An air motor's rotor drives a 75 mm cutting disc through this piece. x = 0 is the back of the disc's inner flange, and x runs back to the motor.

- Flange: 5 mm thick, 10.1 mm hole. Disc: 10 mm bore, 1 to 1.6 mm thick, to be centred.
- Outer flange, in front of the disc: 6.2 mm hole, and a recess toward the disc, 14 mm across at its mouth, 13 mm at its floor and 1.2 mm deep.
- Disc screw: M6 x 16, its head seated 10.4 mm in front of x = 0 with the thickest disc.
- Rotor nose: 3/8-24 UNF from x = 26.4 to 38.4, then a ground 9.99 mm pilot up to the front bearing at x = 46.4. The bearing's inner ring is 15.1 mm across.
- A fixed ring with a 17 mm bore surrounds it from x = 25.9 to 45.4.
- It must be held with an ordinary spanner between x = 0 and 19 while the disc is changed.
- Loads: 0.7 N m, and 40 N across the axis at the disc. Up to 25,000 rpm.
- 20,000 a year.

I turn it from heat-treated 42CrMo4 bar at 16 mm, which clears the fixed ring by 0.5 mm all round. The rear end stops against the bearing's inner ring. A 10 mm register, 7 mm long, centres it on the rotor's pilot, so the thread only has to pull. Register, thread and end face are cut in one chucking to run true. At the register the 40 N makes 2.1 N m of bending, about 6 MPa in a 16/10 mm tube.

In front, a 9.96 mm spigot 6.6 mm long passes through the flange and centres the disc. With a 1 mm disc it stands 0.6 mm proud, which the outer flange's recess takes. It is tapped M6 for 15 mm, and the screw uses about 12. The two blind holes leave about 5 mm of solid metal between their points.

Two flats, 14 mm across and 8 mm long, start 4 mm behind the flange, where a common spanner reaches them. The finish is blackened.

The part in FreeCAD (millimetres):

```python
"""Spindle."""

import FreeCAD as App
import Part
from FreeCAD import Vector

DISC_T = 1.6
DISC_X = -44
FLANGE_T = 5
MOTOR_X, SPIGOT_L, SPINDLE_D = 9, FLANGE_T + DISC_T, 16
SPINDLE_X = DISC_X + SPIGOT_L
SPINDLE_L = MOTOR_X - SPINDLE_X
SPINDLE_AF, FLATS_X, FLATS_L = 14, 4, 8  # for a 14 mm spanner
SPINDLE = [(-SPIGOT_L, 9.4), (0.3 - SPIGOT_L, 9.96), (0, 9.96), (0, 15.2), (0.4, SPINDLE_D),
           (SPINDLE_L - 0.8, SPINDLE_D), (SPINDLE_L, 14.4)]  # the spigot centres the disc's 10 mm bore
DISC_THREAD, DISC_THREAD_L, DISC_HOLE_L = 6, 15, 19  # M6
ROTOR_THREAD = 9.525
ROTOR_CORE = 8.5
ROTOR_THREAD_L = 22
ROTOR_HOLE_L = 25
REGISTER_D, REGISTER_L = 10, 7  # centres the spindle on the rotor's ground pilot


def turned(outline):
    """A solid of revolution about X."""
    points = [(outline[0][0], 0), *[(x, d / 2) for x, d in outline], (outline[-1][0], 0)]
    wire = Part.makePolygon([Vector(x, y, 0) for x, y in points + points[:1]])
    return Part.Face(wire).revolve(Vector(0, 0, 0), Vector(1, 0, 0), 360)


def rod(d, x0, x1):
    return Part.makeCylinder(d / 2, x1 - x0, Vector(x0, 0, 0), Vector(1, 0, 0))


def drilled(d, mouth, end):
    """A hole along X that ends in a drill's point."""
    return turned([(mouth, d), (end, d), (end + (0.3 if end > mouth else -0.3) * d, 0.01)])


spindle = (
    turned(SPINDLE)
    .cut(drilled(DISC_THREAD, -SPIGOT_L, DISC_THREAD_L - SPIGOT_L))
    .cut(drilled(DISC_THREAD - 1, -SPIGOT_L, DISC_HOLE_L - SPIGOT_L))
    .cut(rod(ROTOR_THREAD, SPINDLE_L - ROTOR_THREAD_L, SPINDLE_L))
    .cut(drilled(ROTOR_CORE, SPINDLE_L, SPINDLE_L - ROTOR_HOLE_L))
    .cut(rod(REGISTER_D, SPINDLE_L - REGISTER_L, SPINDLE_L))
)
for side in (1, -1):
    corner = Vector(FLATS_X, -SPINDLE_D / 2, side * (SPINDLE_AF / 2 + 1) - 1)
    spindle = spindle.cut(Part.makeBox(FLATS_L, SPINDLE_D, 2, corner))

result = spindle
Part.show(result)
```
